Status lamps for each drive sit on a circuit board at the back of the bay, but the technician looks at the front. Bring the light forward along the drive tray.

Measured from the bay's front face, the board is 132.5 mm in and the tray reaches from 130 mm in to 3 mm out. Along it runs an open, straight groove, 1.9 mm wide and 2 mm deep. Two windows, 2 mm wide, pass through the groove's floor, centred 28 and 103 mm in. Measured along the groove, each reaches 0.75 mm from its centre towards the other window and 1.5 mm away from it. At 7.8 mm below the groove's floor, the 0.75 mm side widens to 2 mm and forms a ledge. The tray ends 10.45 mm below the groove's floor. The windows have their full size there, and a draft of 0.5° takes 0.09 mm off each side by the groove's floor.

Fitting is by hand, from the open side, with no glue or tools. Two go in each tray, which makes 96,000 a year.

Light carries best in a straight clear bar, and the groove allows one: 1.6 mm square and 133.5 mm long, from 2 mm short of the board to flush with the tray's front. Clear polycarbonate is tough enough for snap hooks, and at 96,000 a year a mould gives bar and hooks in one shot.

Two hooks, 1.1 mm thick, go down through the windows. Their barbs face each other and catch under the ledges 8 mm down, with 0.2 mm of play. Each barb stands 1.3 mm from its hook's centre and the window allows 0.66 mm at the groove's floor, so the hook bends by 0.64 mm on the way in. The strain at its root is 1.5 x 1.1 x 0.64 / 8² = 1.65%, which polycarbonate takes once without harm. The hooks' tips are tapered over the last 2 mm so that a thumb's push is enough.

The model, in CadQuery:

```python
"""Light pipe."""

import cadquery as cq

TRAY_FRONT = 3
TRAY_END = -130
PIPE = 1.6
PIPE_END = TRAY_END - 0.5
HOOKS, HOOK_T, HOOK_L, HOOK_BARB = ((-103, 1), (-28, -1)), 1.1, 8, 0.75  # each hook's place and the way that its barb points

pipe = cq.Workplane("XY", origin=(0, PIPE_END, 0)).box(
    PIPE, TRAY_FRONT - PIPE_END, PIPE, centered=(True, False, False)
)

half = HOOK_T / 2
hook = [(-half, 0), (-half, -HOOK_L - 2), (half - 0.2, -HOOK_L - 2), (half + HOOK_BARB, -HOOK_L), (half, -HOOK_L), (half, 0)]
for y, way in HOOKS:
    pipe = pipe.union(
        cq.Workplane("YZ")
        .polyline([(y + dy * way, z) for dy, z in hook])
        .close()
        .extrude(PIPE / 2, both=True)
    )

result = pipe
```
